The front left arm of a folding drone carries a geared rotor and swings 116° rearward to fold. Measure inboard from the rotor axis and upward from the arm's lower face. The fold axis is 90 mm inboard and 6.5 mm to the tail side of the arm's middle. There a body post, 6.95 mm across, comes up to 2.9 mm, and a socket of 9.15 mm opens downward at 9.1 mm. The body's slot passes a root 6.5 mm deep, from 2.5 to 9 mm; its ends stop the arm, and a body rib 1.1 mm below the lower face bears the hinge. A spring nose presses on the hinge from 32° off straight inboard, toward the nose, and must hold the arm open and folded. A 10 × 20 mm motor lies along the arm, its face 13.5 mm inboard and its axis at 4 mm. The rotor's upper bush is 4 × 3 mm with a 5 mm flange, its flange face at 8.1 mm. A cap closes the pod from below on two screws, 11.2 mm inboard and 7.2 mm to each side. The landing leg under it has a 2.6 mm hole on the outboard side, at 1.2 mm, for a pin of the arm. A lamp board of 16 × 6 mm, 54.5 mm inboard, shines through a strip 17 mm long in the wall toward the nose. Leads with 5.4 × 3 mm plugs must leave through the fold axis. Lift is 0.85 N; a hard landing puts 5 N under the rotor. 50,000 a year.

Everything inside has to be dropped in and wired, so the arm is an ABS trough, open below for a separate cover. It is 13.5 mm wide and, with the cover on, 12.5 mm deep; its walls are 1.1 mm. A pod of 12 mm radius holds the gears, with a seat bored 3.95 mm for the press fit of the bush. Two cross ribs cradle the motor, a third stops its rear end, and eight slots let heat out, six above it and two just behind.

Landing bends the arm most at the root, where only 6.5 mm of depth is left. The walls there grow to 1.8 mm, and a rib runs from a screw boss to the hinge.

The hinge is a ring 12 mm across. Its bore, 7.2 mm at the mouth, takes the post and passes the plugs, which measure 6.2 mm corner to corner. A hollow trunnion, 2.2 mm long, turns in the socket above. Two notches in the ring's outside receive the spring nose. Each lies 2.5° beyond its stop, so the spring keeps pressing the arm home.

CAD program (FreeCAD, mm):

```python
"""Front left arm, drawn on its back as the right one and mirrored at the end.

The origin is on the rotor axis, in the cover's lower face; x runs outboard and z downward.
"""

import math
import FreeCAD as App
import Part
from FreeCAD import Vector

WALL = 1.2
RIB = 1.0
DRAFT = 1
PIN_DRAFT = 0.6
SHUT_OFF = 3  # where cavity and core close on each other
PLAY = 0.1
LEAD_IN = 0.3  # chamfer of pins and sockets that meet out of sight
SMALL = 1.4  # thread-forming screws
PILOT = {SMALL: 1.1}
BOSS_D = {SMALL: 3.2}
ARM_LENGTH = 90  # fold axis to rotor axis, along the arm
ARM_OFFSET = 6.5  # fold axis beside the arm's middle
SWEEP = -29.5  # open arm against the cross axis
FOLD = 116
THIN_BOARD = 0.8
ARM_HALF, ARM_DEPTH, ARM_WALL, ARM_EDGE = 6.75, 12.5, 1.1, 1.3
ROOT_Z = (-9, -2.5)
ROOT_PLAN = [(-ARM_LENGTH, ARM_HALF), (-92.5, 2), (-74, -ARM_HALF, 6)]
CRANK = ((-74, -ARM_HALF), 40, (-5.5, 0.3), (-1.4, 0.6))
RING_R, RING_BORE, RING_RISE, ROOT_WALL, ROOT_END = 6, 7.2, 3.5, 1.8, -63.6  # the leads' plugs pass the bore
TRUNNION_D = 9
TRUNNION_L = 2.2
WIRE_SLOT = 3.2
RING_SLOT_WAY = -30
LEAF_TURN = 2.5
NOTCH_APEX, NOTCH_FLANK, NOTCH_R, NOTCH_BEYOND = 4.3, 42, 2, 2.5  # each notch's middle lies beyond its stop
POD_R, POD_RIM, POD_TOP = 12, 0.4, -18
POD_SIDE = [(POD_R, -WALL), (11.7, -16.4, 4.5), (6.5, POD_TOP, 4)]
POD_WELL_D, POD_WELL_Z = 6.5, -12.2
EAR, EAR_D, EAR_END = (-11.2, 7.2), 5, -7.5
SLOTS, SLOT_Y, SLOT_W = [(-35.5, 3.4), (-28.2, 5.4), (-20.4, 5.4), (-14.7, 2.2)], 2.5, 1.7
COVER_BOSS = 2.1
COVER_SCREWS = [(-43.3, 0.3, 0), (-72.8, 0.3, ROOT_Z[1])]
ROOT_RIB = (175, 14.8)  # way and length, from the root's screw boss to the ring
STRIP_X = -53.5
STRIP_L = 17
STRIP_DROP = 3.4
LAMP_PEG = 6.2
LAMP_PEG_D = 1.2
LAMP_AT = (-54.5, -2.2, -7.5)
LEG_ROWS = [(-5, [(5.5, 0), (9, 5.8), (17.6, 3.7)]), (42.3, [(7.2, 0), (9, 3.2), (13.6, 2.6)])]
LEG_HOLE_Z, LEG_HOLE_D, LEG_PIN_END = -WALL, 2.6, 16.9
MOTOR_D, MOTOR_L, MOTOR_FACE, MOTOR_Z = 10, 20, -13.5, -4
CRADLE_X = (-16.9, -32.2)
CROWN_HUB_Z = (-7.5, 0.35)
SHAFT_D = 2
SHAFT_COLLAR = (3.2, 0.6)  # the wheel is pressed home on it, and it takes the thrust to the pod's bush
BUSH_D = 4
BUSH_L = 3
BUSH_FLANGE = (5, 0.5)
BUSH_SEAT_D = 3.95  # as tight as ABS bears; each bush is also captive behind the shaft's collar or the wheel's hub

X_AXIS, Z_AXIS = Vector(1, 0, 0), Vector(0, 0, 1)


def outline(corners, inset=0.0):
    """A closed wire through corners (x, y, radius), moved inward by inset."""
    points = [Vector(c[0], c[1], 0) for c in corners]
    way = math.copysign(1, sum(a.cross(b).z for a, b in zip(points, points[1:] + points[:1])))
    turns = []
    for k, corner in enumerate(corners):
        a = (points[k] - points[k - 1]).normalize()
        b = (points[(k + 1) % len(points)] - points[k]).normalize()
        turn = math.atan2(a.cross(b).z, a.dot(b))
        at = points[k] + Vector(-a.y - b.y, a.x + b.x, 0) * (way * inset / (1 + a.dot(b)))
        radius = max(corner[2] - inset * math.copysign(1, turn * way), 0.2) if len(corner) > 2 and corner[2] else 0
        reach = radius * math.tan(abs(turn) / 2)
        middle = at + (b - a).normalize() * (radius / math.cos(turn / 2) - radius)
        turns.append((at - a * reach, middle, at + b * reach, radius))
    edges = []
    for (start, middle, end, radius), following in zip(turns, turns[1:] + turns[:1]):
        if radius:
            edges.append(Part.Arc(start, middle, end).toShape())
        edges.append(Part.LineSegment(end, following[0]).toShape())
    return Part.Wire(edges)


def whole(half):
    """A symmetric outline from its half at x >= 0."""
    return [*half, *((-c[0], *c[1:]) for c in reversed(half) if c[0])]


def rect(x0, x1, y0, y1, r=0):
    return [(x0, y0, r), (x1, y0, r), (x1, y1, r), (x0, y1, r)]


def centred(x, y, w, h, r=0):
    return rect(x - w / 2, x + w / 2, y - h / 2, y + h / 2, r)


def slope(angle):
    return math.tan(math.radians(angle))


def placed(shape, x, y, angle=0):
    """A shape turned about the z axis, then moved to x, y."""
    return shape.rotated(Vector(), Z_AXIS, angle).translated(Vector(x, y, 0))


def along_x(shape):
    """Turns x, y, z of a shape to y, z, x."""
    return shape.rotated(Vector(), Vector(1, 1, 1), 120)


def prism(corners, z0, z1, draft=DRAFT, inset=0.0):
    """An outline drawn out from z0, where it has its size, to z1, with draft."""
    foot = outline(corners, inset).translated(Vector(0, 0, z0))
    if not draft:
        return Part.Face(foot).extrude(Vector(0, 0, z1 - z0))
    head = outline(corners, inset + abs(z1 - z0) * slope(draft)).translated(Vector(0, 0, z1))
    return Part.makeLoft([foot, head], True, True)


def across(corners, x0=-100, x1=100, inset=0.0):
    """A side outline (y, z) drawn out along x."""
    return along_x(prism(corners, x0, x1, 0, inset))


def pin(x, y, z0, z1, d, draft=PIN_DRAFT, start=0):
    """A round pin or hole, d across at z0 and slimmer toward z1; its side's seam edge lies at the angle start."""
    height, low = abs(z1 - z0), Vector(x, y, min(z0, z1))
    if draft:
        radii = [d / 2, d / 2 - height * slope(draft)]
        if z1 < z0:
            radii.reverse()
        solid = Part.makeCone(radii[0], radii[1], height, low)
    else:
        solid = Part.makeCylinder(d / 2, height, low)
    return solid.rotated(low, Z_AXIS, start)


def post(x, y, tip, root, d):
    """A boss, d across at its tip and stouter toward its root."""
    return pin(x, y, tip, root, d, -PIN_DRAFT)


def journal(x, y, tip, root, d):
    """A boss with a lead-in on its tip."""
    full = tip + math.copysign(LEAD_IN, root - tip)
    return pin(x, y, full, tip, d, 45).fuse(post(x, y, full, root, d))


def rib(x, y, angle, length, tip, root, t=RIB):
    """A rib that runs from x, y at an angle, t thick at its tip."""
    return placed(prism(rect(0, length, -t / 2, t / 2), tip, root, -PIN_DRAFT), x, y, angle)


def turned(half, inset=0.0):
    """A round body from its outline (r, z), which begins and ends off the axis."""
    section = Part.Face(outline(whole(half), inset)).common(Part.Face(outline(rect(0, 200, -200, 200))))
    return section.Faces[0].rotated(Vector(), X_AXIS, 90).revolve(Vector(), Z_AXIS, 360)


def sector(section, start, angle):
    """Part of a ring, from its section (r, z)."""
    face = Part.Face(outline(section)).rotated(Vector(), X_AXIS, 90)
    return face.revolve(Vector(), Z_AXIS, angle).rotated(Vector(), Z_AXIS, start)


def pilot(x, y, mouth, way, size, depth):
    """The hole that a screw forms its thread in."""
    return pin(x, y, mouth, mouth + way * depth, PILOT[size], 0)


def detent_angle():
    """Where the leaf's nose lies, seen from the open arm."""
    return 180 + abs(SWEEP) + LEAF_TURN


def lamp_posts(floor, top):
    """Two posts that a lamp board is glued on; their pegs locate it."""
    return [post(x, 0, top, floor, 2.6).fuse(pin(x, 0, top, top + THIN_BOARD + 0.5, LAMP_PEG_D - PLAY, 0))
            for x in (-LAMP_PEG, LAMP_PEG)]


FOLD_AXIS = (-ARM_LENGTH, ARM_OFFSET)


def arm_plan():
    return [(-4, -ARM_HALF), (-4, ARM_HALF), *ROOT_PLAN]


def cranked(face, inset):
    """All that lies on the arm's side of its top (face 0) or of its cover (face 1), moved in by inset."""
    (x, y), angle, *ramps = CRANK
    level, root, far = (-ARM_DEPTH, 0)[face], ROOT_Z[face], (60, -60)[face]
    r = 2 if face == 0 else 0
    side = [(-160, level), (ramps[face][0], level, r), (ramps[face][1], root, r), (100, root), (100, far), (-160, far)]
    return placed(across(side, -160, 160, inset), x, y, angle)


def beam(plan, inset):
    return prism(plan, 3, -20, inset=inset - (3 + WALL) * slope(DRAFT)).common(cranked(0, inset)).Solids[0]


def is_top(face):
    u0, u1, v0, v1 = face.ParameterRange
    return abs(face.normalAt((u0 + u1) / 2, (v0 + v1) / 2).z) > 0.5 and face.CenterOfMass.z < 0


def arm_body(inset=0.0):
    """Beam, ring and pod of an arm; with inset, the room inside them."""
    top, seam = ROOT_Z[0], ROOT_Z[1] - WALL
    plan = arm_plan()
    if inset:
        neck = MOTOR_FACE + PLAY + ARM_WALL
        bar = beam([(-10.4, -ARM_HALF), (neck, -3.2), (neck, 3.2), (-10.4, ARM_HALF), *plan[2:]], inset)
        # the walls are thicker from the crank to the ring
        bar = bar.common(prism(rect(ROOT_END, 0, -20, 20), -21, 4, -PIN_DRAFT))
        root = beam(plan, inset + ROOT_WALL - ARM_WALL)
        bar = bar.fuse(root.common(prism(rect(-100, ROOT_END + 1, -20, 20), 4, -21, 0)))
        bar = bar.cut(post(*FOLD_AXIS, seam, top, 2 * RING_R))
    else:  # its ends are rounded inside pod and ring
        bar = beam([corner if len(corner) > 2 else (*corner, 2.2) for corner in plan], 0)
        tops = [f for f in bar.Faces if is_top(f)]
        rim = [e for f in tops for e in f.Edges
               if sum(any(e.isSame(other) for other in g.Edges) for g in tops) == 1]
        bar = bar.makeFillet(ARM_EDGE, rim)
        bar = bar.fuse(pin(*FOLD_AXIS, seam, top, 2 * RING_R, start=RING_SLOT_WAY))
    return bar.fuse(turned([(POD_R + 0.08, 3), *POD_SIDE[1:]], inset))


def ring_room():
    """The ring's bore, and the slot that the leads are laid in."""
    top, rim = ROOT_Z[0], ROOT_Z[1] + RING_RISE
    slot = prism(rect(0, RING_R + 0.5, -WIRE_SLOT / 2, WIRE_SLOT / 2), rim, top + ROOT_WALL, PIN_DRAFT)
    return [pin(*FOLD_AXIS, rim, top - TRUNNION_L, RING_BORE), placed(slot, *FOLD_AXIS, RING_SLOT_WAY)]


def detent_notches():
    """Open and folded; drafted both ways from the seam."""
    top, face = ROOT_Z
    half = (RING_R + 1 - NOTCH_APEX) / slope(NOTCH_FLANK)
    vee = [(RING_R + 1, -half), (RING_R + 1, half), (NOTCH_APEX, 0, NOTCH_R)]
    notch = prism(vee, face - WALL, top - 0.01, -PIN_DRAFT).fuse(prism(vee, face - WALL, face + RING_RISE, -PIN_DRAFT))
    return [placed(notch, *FOLD_AXIS, detent_angle() + turn) for turn in (NOTCH_BEYOND, -FOLD - NOTCH_BEYOND)]


def slot_cutters(mouth, floor):
    return [prism(centred(x, y, length + 0.2, SLOT_W + 0.2, SLOT_W / 2), mouth, floor, SHUT_OFF)
            for x, length in SLOTS for y in (-SLOT_Y, SLOT_Y)]


def motor_bed(d):
    return along_x(pin(0, MOTOR_Z, MOTOR_FACE - MOTOR_L - PLAY, MOTOR_FACE + PLAY, d, 0))


def arm():
    top, seam = ROOT_Z[0], ROOT_Z[1] - WALL
    floor, flange = -ARM_DEPTH + ARM_WALL / 2, POD_BUSH_Z - BUSH_FLANGE[1]
    part = arm_body().common(cranked(1, WALL))
    part = part.fuse(pin(0, 0, -WALL, POD_RIM, 2 * POD_R, 0, start=147))
    ear = turned([(EAR_D / 2 - 0.2, POD_RIM), (EAR_D / 2 - 0.2, -WALL), (EAR_D / 2 - 0.4, EAR_END + 1.3),
                  (EAR_D / 2 - 0.8, EAR_END + 0.5), (EAR_D / 2 - 1.6, EAR_END)])
    part = part.fuse([placed(ear, EAR[0], y, -math.copysign(33, y)) for y in (-EAR[1], EAR[1])])
    # a pin in the leg's hole ties leg and cap down on the outer side
    fin = rect(POD_R - 1, LEG_PIN_END - 1.1, -1.3, 1.3)
    part = part.fuse([prism(fin, LEG_HOLE_Z, POD_RIM - PLAY),
                      prism(fin, LEG_HOLE_Z, LEG_ROWS[0][0] + 0.4),
                      along_x(pin(0, LEG_HOLE_Z, POD_R, LEG_PIN_END, LEG_HOLE_D - 3 * PLAY, 0))])
    part = part.cut(arm_body(ARM_WALL))
    # the ring rises past the cover to its post, and has a trunnion at its other end
    part = part.fuse([pin(*FOLD_AXIS, seam, seam + WALL + RING_RISE, 2 * RING_R, start=RING_SLOT_WAY),
                      journal(*FOLD_AXIS, top - TRUNNION_L, top, TRUNNION_D - 0.04)])
    # well and seat of the pod's bush
    part = part.fuse(turned([(POD_WELL_D / 2 + 1.3, POD_TOP + 0.5), (POD_WELL_D / 2 + 1.1, POD_WELL_Z + 1.1),
                             (BUSH_D / 2 + 1.15, POD_WELL_Z + 1.1), (BUSH_D / 2 + 1.1, flange)]))
    part = part.cut([post(0, 0, POD_WELL_Z, POD_TOP - 1, POD_WELL_D),
                     pin(0, 0, flange, flange - BUSH_L + 0.5, BUSH_SEAT_D, 0),
                     pin(0, 0, flange, POD_WELL_Z, SHAFT_D + 0.8, 0)])
    # motor cradle, end stop, screw bosses and lamp posts
    part = part.fuse([rib(x, -ARM_HALF + 0.8, 90, 2 * ARM_HALF - 1.6, MOTOR_Z - 0.2, floor).cut(motor_bed(MOTOR_D))
                      for x in CRADLE_X])
    part = part.fuse(rib(MOTOR_FACE - MOTOR_L - 0.2, 0, 180, 2.4, MOTOR_Z - 2.6, floor, 1.2))
    part = part.fuse([post(x, y, z - COVER_BOSS, (floor if z == 0 else top + ARM_WALL / 2), BOSS_D[SMALL])
                      for x, y, z in COVER_SCREWS])
    part = part.fuse(rib(*COVER_SCREWS[1][:2], *ROOT_RIB, ROOT_Z[1] - COVER_BOSS - PLAY, top + ARM_WALL / 2, 1.4))
    part = part.fuse([placed(p, *LAMP_AT[:2]) for p in lamp_posts(floor, LAMP_AT[2])])
    part = part.cut([pilot(x, y, z - COVER_BOSS, -1, SMALL, 3.4) for x, y, z in COVER_SCREWS]
                    + [pilot(EAR[0], y, POD_RIM, -1, SMALL, 4) for y in (-EAR[1], EAR[1])])
    # pinion's gate, wire way, detent notches, strip's notch and cooling slots
    part = part.cut(prism(rect(MOTOR_FACE, -10, -2.4, 2.4), MOTOR_Z - 2.4, POD_RIM + 1, -DRAFT))
    part = part.cut([*ring_room(), *detent_notches()])
    part = part.cut(prism(centred(STRIP_X, -ARM_HALF, STRIP_L + 0.2, 3), -STRIP_DROP - 0.05, 0, 0))
    part = part.cut(slot_cutters(-ARM_DEPTH - 1, -ARM_DEPTH + ARM_WALL + 0.05))
    part = part.cut([sector(rect(8, 9.3, POD_TOP - 1, POD_TOP + 4), turn, 42) for turn in range(24, 360, 90)])
    return part.removeSplitter()


POD_BUSH_Z = CROWN_HUB_Z[0] - SHAFT_COLLAR[1]
piece = arm()

result = piece.mirror(Vector(), Vector(0, 1, 0))
Part.show(result)
```
